Job: a smooth, flooding cover for the stern of an underwater vehicle, 12 a year. All distances run aft from its seating face on the 200 mm hull.

- Boss inside: aluminium, 179.5 mm across, 40 mm long, with four M4 threads at 7 mm on the diagonals.
- Deck connector: stands out of the boss at the top, at 14 mm, up to 18.5 mm across. It stays in place when the cap comes off.
- Doppler sensor: 66 mm across, 25 mm thick, with a 3 mm chamfer round its face. The centre of its back is at 80.5 mm, 39.8 mm below the axis. It looks aft and down at 45° and needs an open view.
- Water probe: 58 mm from the axis, 50° from the top toward port, ending at 74 mm. It needs fresh flow.

Air must escape with the vehicle level or standing tail up. Water is 0 to 30 °C; assembly is at about 20 °C.

The long boss and the tilted sensor set this shape. A straight skirt of 45 mm clears the 40 mm boss before the dome begins. The hollow is 122 mm deep, and the sensor's chamfered edge reaches about 119 mm.

I turn the cap from acetal, since it floods and carries no pressure. The side wall is 10 mm. The 180 mm bore leaves 0.5 mm on the boss, against about 0.3 mm of extra shrinkage over 20 °C.

A 76 mm opening is milled on the sensor's own axis, 5 mm clear all round, and also floods the cap. Three 10 mm holes at 52 mm, 40 to 60° round from the top, let water in over the probe, so it flows past on its way to the opening.

A 20 mm notch, open at the seating edge, lets the cap slide off past the deck connector. Two 8 mm vents, one on top and one in the tip, release air in both attitudes.

CAD program (CadQuery, mm):

```python
"""Tail cap."""

import math
import cadquery as cq

HULL_D = 200
HULL_R = HULL_D / 2
FLANGE_T = 3
EDGE = 0.5
DIAGONALS = [45 + 90 * k for k in range(4)]
STERN_BOSS_END = 43
BRACKET_T = 4
WINDOW_D, WINDOW_DEPTH = 76, 34  # the opening in front of the sensor, which also floods the cap
LOG_H = 25
LOG_TILT = 45  # the Doppler log looks down and astern: lying level or hovering on its tail, three beams are within 50 degrees of plumb
LOG_HEEL = 38
LOG_FOOT_Z = -61
CLEAR = {3: 3.4, 4: 4.5, 5: 5.5, 6: 6.6, 8: 8.4, 16: 16.5, 24: 24.5}
SINK = {4: 9.6, 5: 11.8}
SMALL_SEAT_D = 20
CAP_WALL = 10
CAP_ROW = 7
CAP_L = 150
TAIL_FORM = (45, 108, 80)
CAP_ROOM = 122
FLOOD_D, FLOOD_Z, FLOODS = 10, 52, (40, 50, 60)  # over the water probe
TAIL_VENT_D, TAIL_VENT_Z = 8, 46  # one on top and one in the tip
SOCKET_Z = 17  # deck connector; like STERN_BOSS_END, it counts from FLANGE_T ahead of the seating face
FLIP = cq.Location((0, 0, 0), (1, 0, 0), 180)


def around(z, r, angle):
    """A place on a round piece, facing outward; the angle counts from its top, +y."""
    c, s = math.cos(math.radians(angle)), math.sin(math.radians(angle))
    return cq.Workplane(cq.Plane(origin=(-r * s, r * c, z), xDir=(c, s, 0), normal=(-s, c, 0)))


LOG_BEND = 180 - LOG_TILT
LOG_FOOT = cq.Location((0, LOG_HEEL, 2 * BRACKET_T), (1, 0, 0), LOG_BEND) * cq.Location((0, 0, -2 * BRACKET_T))  # the sensor sits on a bent bracket, screwed to the boss: this is the underside of the bracket's foot, counted from the centre of the sensor's back
LOG_SEAT = cq.Location((0, LOG_FOOT_Z, STERN_BOSS_END))


def dome(form):
    """Two tangent arcs, from a cap's skirt to its tip."""
    skirt, side_r, tip_r = form
    rise = math.sqrt((side_r - tip_r) ** 2 - (side_r - HULL_R) ** 2)
    share = side_r / (side_r - tip_r)
    knee = (HULL_R - side_r + (side_r - HULL_R) * share, skirt + rise * share)
    return [(HULL_R, skirt), knee, (math.sqrt(tip_r ** 2 - (CAP_L - skirt - rise) ** 2), CAP_L)]


def cap_room(form):
    """Outline of a cap's hollow, from its mouth to its floor."""
    skirt, side_r, _ = form
    bore, r = HULL_R - CAP_WALL, side_r - CAP_WALL
    return (
        cq.Workplane("XZ")
        .moveTo(0, 0)
        .lineTo(bore + 1, 0)
        .lineTo(bore, 1)
        .lineTo(bore, skirt)
        .tangentArcPoint((bore - r + math.sqrt(r ** 2 - (CAP_ROOM - skirt) ** 2), CAP_ROOM), relative=False)
        .lineTo(0, CAP_ROOM)
        .close()
    )


CAP_SCREWS = [around(CAP_ROW, HULL_R, a) for a in DIAGONALS]
CAP_FLOODS = [around(FLOOD_Z, HULL_R, a) for a in FLOODS]
TAIL_WINDOW = cq.Location((0, 0, -FLANGE_T)) * LOG_SEAT * LOG_FOOT.inverse * FLIP * cq.Location((0, 0, 2 * LOG_H))
TAIL_VENT = around(TAIL_VENT_Z, HULL_R, 0)


def end_cap(form):
    skirt, knee, tip = dome(form)
    cap = (
        cq.Workplane("XZ")
        .moveTo(0, 0)
        .lineTo(HULL_R - EDGE, 0)
        .lineTo(HULL_R, EDGE)
        .lineTo(*skirt)
        .tangentArcPoint(knee, relative=False)
        .tangentArcPoint(tip, relative=False)
        .lineTo(0, CAP_L)
        .close()
        .revolve(360, (0, 0), (0, 1))
        .cut(cap_room(form).revolve(360, (0, 0), (0, 1)))
    )
    for place in CAP_SCREWS:
        cap = cap.copyWorkplane(place).cskHole(CLEAR[4], SINK[4], 90, CAP_WALL + 2)
    return cap


# open notch: the cap comes off past the deck socket
notch = (
    cq.Workplane("XZ", origin=(0, HULL_R, 0))
    .slot2D(2 * (SOCKET_Z - FLANGE_T) + SMALL_SEAT_D, SMALL_SEAT_D, 90)
    .extrude(CAP_WALL + 2)
)
cap = end_cap(TAIL_FORM).cut(notch)
for place in CAP_FLOODS:
    cap = cap.copyWorkplane(place).hole(FLOOD_D, CAP_WALL + 3)
for place in (TAIL_VENT, cq.Workplane("XY", origin=(0, 0, CAP_L))):
    cap = cap.copyWorkplane(place).hole(TAIL_VENT_D, CAP_L - CAP_ROOM + 1)
cap = cap.copyWorkplane(cq.Workplane(cq.Plane(TAIL_WINDOW))).hole(WINDOW_D, WINDOW_DEPTH)

result = cap
```
